Two small ball bearings share one plain bore in a robot's wrist. Something must keep their outer rings apart and tie the pair to the housing lengthwise, yet still let the whole shaft slide in from one end.

- Bore: 22 mm, H7.
- Bearings: 608, with a gap of 13 mm between them. Measure from either ring.
- An 11 mm collar turns with the shaft inside the gap.
- An M4 set screw comes through the housing wall, 6.5 mm from either bearing.
- Thrust: about 12 N from the mitre gears. Lengthwise play at most 0.15 mm.
- It sits in grease at up to 80 °C.
- Make 300 a year.

A ring held by the set screw answers both needs: it spaces the bearings and takes their thrust, and the bore needs no shoulder between them.

I turn it from C45. It is 13 mm long, the same as the collar between the inner rings, and its faces are parallel so that the outer rings sit square. The outside is 21.9 mm, which slides through the bore with the bearings. The inside is 16 mm, 2.5 mm clear of the turning collar all round.

In the middle runs a groove 4.1 mm wide, down to 20 mm diameter. The M4 screw drops into it at any angle, so nobody has to line up a hole deep in the bore. The groove alone doesn't keep the play within its limit: an M4 thread measures 3.84 to 3.98 mm across, which leaves the ring 0.12 to 0.26 mm, and 0.15 mm is allowed. So the screw must be tightened onto the groove's floor, to 0.5 N m. It then presses with some 600 N, and even at a greasy friction of 0.1 that holds 60 N, five times the thrust, so the ring has no play. Under the groove 2 mm of steel remains to bear the screw's tip.

CAD program (build123d, mm):

```python
"""Offset spacer."""

import math
from functools import cache
from typing import NamedTuple
from build123d import *

NIP = 0.1


class Ball(NamedTuple):
    """A bearing or a lip seal."""
    bore: float
    outer: float
    width: float


B608 = Ball(8, 22, 7)
OFFSET_BEARINGS = (25, 45)
LOCK_M = 4
LOCK_GROOVE = 20


def broken(profile):
    """A profile's corners; a third number at a corner is its chamfer."""
    points = []
    for before, corner, after in zip([profile[-1], *profile], profile, [*profile[1:], profile[0]]):
        if len(corner) == 2:
            points.append(corner)
            continue
        for other in (before, after):
            part = corner[2] / math.dist(corner[:2], other[:2])
            points.append((corner[0] + part * (other[0] - corner[0]), corner[1] + part * (other[1] - corner[1])))
    return points


def spin(profile, at=Plane.XY, mode=Mode.ADD, rounds=()):
    """Revolves (radius, height) corners about the plane's normal; rounds: (corner, radius)."""
    with BuildSketch() as half:
        Polygon(*broken(profile), align=None)
        for k, r in rounds:
            fillet(half.vertices().sort_by_distance((*profile[k][:2], 0))[0], r)
    revolve(Plane(at.origin, at.x_dir, -at.y_dir) * half.sketch, Axis(at.origin, at.z_dir), mode=mode)


def screw_groove(d, outside, low, high):
    spin([(d / 2, low), (outside, low), (outside, high), (d / 2, high)], mode=Mode.SUBTRACT)


SPACER_D, SPACER_BORE, SPACER_L = B608.outer - 0.1, 16, OFFSET_BEARINGS[1] - OFFSET_BEARINGS[0] - B608.width
SPACER_PROFILE = [(SPACER_BORE / 2, 0), (SPACER_D / 2, 0, 0.3), (SPACER_D / 2, SPACER_L, 0.3), (SPACER_BORE / 2, SPACER_L)]
SPACER_GROOVE = ((SPACER_L - LOCK_M - NIP) / 2, (SPACER_L + LOCK_M + NIP) / 2)


@cache
def make_offset_spacer():
    with BuildPart() as spacer:
        spin(SPACER_PROFILE)
        screw_groove(LOCK_GROOVE, SPACER_D, *SPACER_GROOVE)
    return spacer.part


result = make_offset_spacer()
```
